- Holds a round range sensor that looks forward from under a serving robot's top tray. Datum: the sensor's axis.
- Sensor: M18 barrel, 24 mm head in front, 22 mm nut behind, 40 g together.
- Mounting face: the front end of a steel rail 8 mm thick, from 28 to 36 above the axis, starting 35 outboard. It has two M3 threads, 32 above, at 40 and 55 outboard.
- The tray's underside is 36 above the axis.
- A plastic fingertip sits below the rail, from 23 outboard on, and reaches 17 above the axis. Don't touch it.
- Load: a dish knocked against the sensor, 50 N rearward.
- Splashes, daily wiping, fingers nearby.
- The same piece should serve left and right, 600 a year in all.

The rail's end, the tray and the fingertip leave a slot between 17 and 36 mm above the axis, and the hanger has to pass through it. Its arm fills 19 to 35.8 mm: 2 mm over the fingertip and 0.2 mm under the tray. Inboard it turns down into a tab 30 mm wide round the sensor.

A flat plate does all this without a bend, and turned over it fits the other side. I use 4 mm stainless 304 because of the splashes. A knock of 50 N acts 35 mm from the rail, so the arm bends with 1.75 N m. Its section of 16.8 × 4 mm then sees 39 MPa from bending. The knock also acts 27.4 mm below the middle of the arm and twists it with 1.37 N m, which adds 18 MPa of shear. Together they come to 50 MPa, a quarter of the 205 MPa at which 304 yields.

The sensor's hole is 18.5 mm. It and the outline are laser-cut, and the two 3.4 mm screw holes are drilled. Tumbling rounds the edges for the hands that reach past.

The part in CadQuery (millimetres):

```python
"""Sensor hanger. x runs outward, y upward from the sensor's middle."""

import cadquery as cq

CLEAR = {3: 3.4, 4: 4.5, 5: 5.5, 6: 6.6, 8: 9}     # ISO 273 clearance holes
TRAYS = ((-253, 956), (-283, 785), (-321, 632))           # middle x and underside of each tray on the robot, the top one first
RAIL_T = 8
RACK_TOP = TRAYS[0][1] - RAIL_T
RANGE_Y, RANGE_Z, RANGE_D, RANGE_SCREWS = 143, 920, 18, (183, 198)
HANGER_T, HANGER_DEEP = 4, 13                             # how far its arm reaches under the screws

HANGER_HOLES = [(y - RANGE_Y, RACK_TOP + RAIL_T / 2 - RANGE_Z) for y in RANGE_SCREWS]

(last, screw), half = HANGER_HOLES[1], RANGE_D / 2 + 6
end, low, top = last + 6, screw - HANGER_DEEP, screw + 3.8
# (x, y, corner radius)
points = [(-half, -half, 3), (half, -half, 3), (half, low, 6), (end, low, 3), (end, top, 1), (-half, top, 3)]

hanger = (
    cq.Workplane("XY")
    .polyline([p[:2] for p in points]).close()
    .pushPoints([(0, 0)]).circle((RANGE_D + 0.5) / 2)
    .pushPoints(HANGER_HOLES).circle(CLEAR[3] / 2)
    .extrude(HANGER_T / 2, both=True)
)
for x, y, r in points:
    hanger = hanger.edges(cq.selectors.NearestToPointSelector((x, y, 0))).fillet(r)

result = hanger
```
